- Iron ring of an induction motor's outer rotor. It turns at about 1,300 rpm round a fixed stator.
- Stator: 70 mm in diameter, 56 mm long, 16 slots, four poles, about 0.92 mWb per pole at 50 Hz. Running gap 0.3 mm all round.
- An aluminium cage is cast through the ring and joins it to the fan wheel. Its conductors need about 560 mm² in all, close to the gap.
- The bore is finished after casting.
- Keep the iron near 1.4 T.
- Pull-out torque about 0.9 N·m; it should start without catching at certain angles.
- Air enters the fan past the outside, so stay within 100 mm diameter.
- Make 20,000 a year.

The gap fixes the bore at 70.6 mm, and the stator fixes the length at 56 mm. The ring is stamped from 0.5 mm electrical steel and interlocked, which suits a changing field and needs no fasteners.

The cage's 560 mm² is split into 34 round holes of 4.6 mm. With 34 bars against 16 slots, no more than two bars line up with slot mouths at once. The stack is also skewed by 12°, a little over one bar pitch of 10.6°, so each bar passes a mouth gradually. Both help it start from any angle.

Outside the holes 5.8 mm of iron remains: 0.46 mWb / (5.8 × 56 mm²) = 1.4 T. That gives a 92 mm outside diameter.

The bridges between holes and bore should be thin, because flux that leaks through them makes no torque. But 0.3 mm can't be stamped cleanly or hold molten aluminium. So they are stamped at 0.75 mm, one and a half sheets, and boring after casting takes them down to 0.3 mm.

CAD program (FreeCAD, mm):

```python
"""Rotor stack."""

import FreeCAD as App
import Part
from FreeCAD import Vector
from math import cos, radians, sin

ROTOR_D = 92
BARS, BAR_D, SKEW = 34, 4.6, 12
BRIDGE = 0.3
STACK_Z = 46
STACK_L = 56
STATOR_D = 70
AIR_GAP = 0.3
STACK_TOP = STACK_Z + STACK_L
ROTOR_BORE = STATOR_D + 2 * AIR_GAP
BAR_R = ROTOR_BORE / 2 + BRIDGE + BAR_D / 2


def polar(radius, angle, z=0):
    return Vector(radius * cos(radians(angle)), radius * sin(radians(angle)), z)


def tube(inner_r, outer_r, z0, z1):
    outer = Part.makeCylinder(outer_r, z1 - z0, Vector(0, 0, z0))
    inner = Part.makeCylinder(inner_r, z1 - z0, Vector(0, 0, z0))
    return outer.cut(inner)


def cage_bars():
    """The skew's helix is drawn as two chords."""
    points = [polar(BAR_R, share * SKEW, STACK_Z + share * STACK_L) for share in (0, 0.5, 1)]
    chords = []
    for start, end in zip(points, points[1:]):
        section = Part.Face(Part.Wire(Part.makeCircle(BAR_D / 2, start)))
        chords.append(section.extrude(end - start))
    bar = chords[0].fuse(chords[1])
    return [bar.rotated(Vector(0, 0, 0), Vector(0, 0, 1), 360 * i / BARS) for i in range(BARS)]


stock = 0

stack = tube(ROTOR_BORE / 2 - stock, ROTOR_D / 2, STACK_Z, STACK_TOP)
stack = stack.cut(cage_bars())

result = stack
Part.show(result)
```
